Two collars lock a carrying ring to a toy robot's body, one at each hub, and must stop it turning. Datum: hub axis X, measured from the robot's middle.

- Ring: its outer face is a cylinder of 96.5 mm radius about the ring's own axis direction, reaching X 99 at the hub. The cylinder's centre lies 10 mm from the hub axis toward the ring's crown, so the collar sits down one way up only. At the hub the ring is 39 mm deep, front to rear, with its edges rounded to 3.6 mm. A square hole of 11.85 mm, standing on its corner, passes through it.
- Body socket: a star of two 11.7 mm squares, 50° apart, from X 72 to 81.7. One square serves the leaning ring's key on the left, the other on the right.
- A 2.9 mm screw with a 7 mm washer head runs inward along the axis, and bites from X 72.
- A 29 mm cap, removable for service, covers the screw. Its seat is at X 103.2.
- Torque: 3.6 N m per hub in the worst pull test.
- Visible, and touched by children. Diameter up to 45 mm; nothing beyond X 110.
- 40,000 a year, the same part left and right.

Friction under one screw can't be trusted with 3.6 N m, so the collar carries a square key, 11.6 mm across, through the ring and into the body's socket. The screw then only clamps.

Its head sits deep inside the key, in a 7.5 mm bore, on a 2 mm floor at the tip. That leaves walls of about 2 mm. In shear they see 3,600 / (2 × 91 × 2.05), or about 10 MPa, which ABS carries.

The visible part is 39 mm across, with a skirt about 1.6 mm thick. Its underside is cut to the ring's cylinder, so that it sits down above and below the hub. In front and behind, the ring's rounded edges fall away under the skirt. They leave a visible gap there, 0.7 mm at the skirt's inside and nearly 3 mm at its outside, too narrow for a finger. An inner rib, about 1.3 mm thick, bears on the ring near the key.

A recess 1.4 mm deep takes the cap. The key's tip is chamfered by 0.6 mm to find the socket. The part is injection moulded along the hub axis, with 0.5° of draft on the key.

The model, in CadQuery:

```python
"""Outer collar. With the square key that passes through the ring into the body's socket."""

import math
import cadquery as cq

ring_crown = 102.6
ring_radial = 11
ring_arcs = [(95, 52), (91, 53), (68.5, 47.5)]  # radius and angle of the middle line from the crown down; a fourth arc closes it
outer_collar_d = 39
outer_collar_x = (94.5, 104.6)
cap_d = 29
key_side = 11.6
key_x = 72
LARGE = (2.9, 2.3, 3.2, 5.6, 5.5, 2.41)


def polar(r, degrees):
    return r * math.cos(math.radians(degrees)), r * math.sin(math.radians(degrees))


def slope(degrees):
    return math.tan(math.radians(degrees))


def ring_side(outward):
    """The cylinder that the ring follows at its right hub, so far outward of the middle line."""
    (crown_r, crown_turn), (hub_r, _) = ring_arcs[:2]
    dx, dy = polar(crown_r - hub_r, 90 - crown_turn)
    return (
        cq.Workplane("XY")
        .center(dx, ring_crown - crown_r + dy)
        .circle(hub_r + outward)
        .extrude(60, both=True)
    )


def key_hole(side_length, x0, x1, turn=45, draft=0):
    """The square key of a hub, along X."""
    end_side = side_length + 2 * (x1 - x0) * slope(draft)
    return (
        cq.Workplane("YZ", origin=(x0, 0, 0))
        .transformed(rotate=(0, 0, turn))
        .rect(side_length, side_length)
        .workplane(offset=x1 - x0)
        .rect(end_side, end_side)
        .loft(ruled=True)
    )


cap_seat_x = outer_collar_x[1] - 1.4

r, (x0, x1) = outer_collar_d / 2, outer_collar_x
profile = (
    cq.Sketch()
    .polygon([
        (cap_seat_x, 0), (cap_seat_x, cap_d / 2 + 0.1), (x1, cap_d / 2 + 0.15), (x1, r - 2.9),
        (x1 - 3.6, r - 0.2), (x0, r), (x0, r - 1.6), (x1 - 4.4, r - 1.8),
        (cap_seat_x - 1.7, r - 3), (cap_seat_x - 1.7, 11.7), (x0, 11.55), (x0, 10.25),
        (cap_seat_x - 1.7, 10.1), (cap_seat_x - 1.7, 0), (cap_seat_x, 0),
    ])
    .vertices(cq.selectors.NearestToPointSelector((x1 - 3.6, r - 0.2, 0)))
    .fillet(3)
)

bore_length = x1 - (key_x + 2)
bore = cq.Solid.makeCone(
    7.5 / 2, 7.5 / 2 + bore_length * slope(0.7), bore_length,
    cq.Vector(key_x + 2, 0, 0), cq.Vector(1, 0, 0),
)
screw_hole = cq.Workplane("YZ", origin=(key_x - 1, 0, 0)).circle(LARGE[2] / 2).extrude(4)

collar = (
    cq.Workplane("XY")
    .placeSketch(profile)
    .revolve(360, (0, 0, 0), (1, 0, 0))
    .cut(ring_side(ring_radial / 2 + 0.01))
    .union(key_hole(key_side, key_x, cap_seat_x - 1, draft=0.5))
    .faces("<X").edges().chamfer(0.6)
    .cut(cq.Workplane(obj=bore))
    .cut(screw_hole)
)

result = collar
```
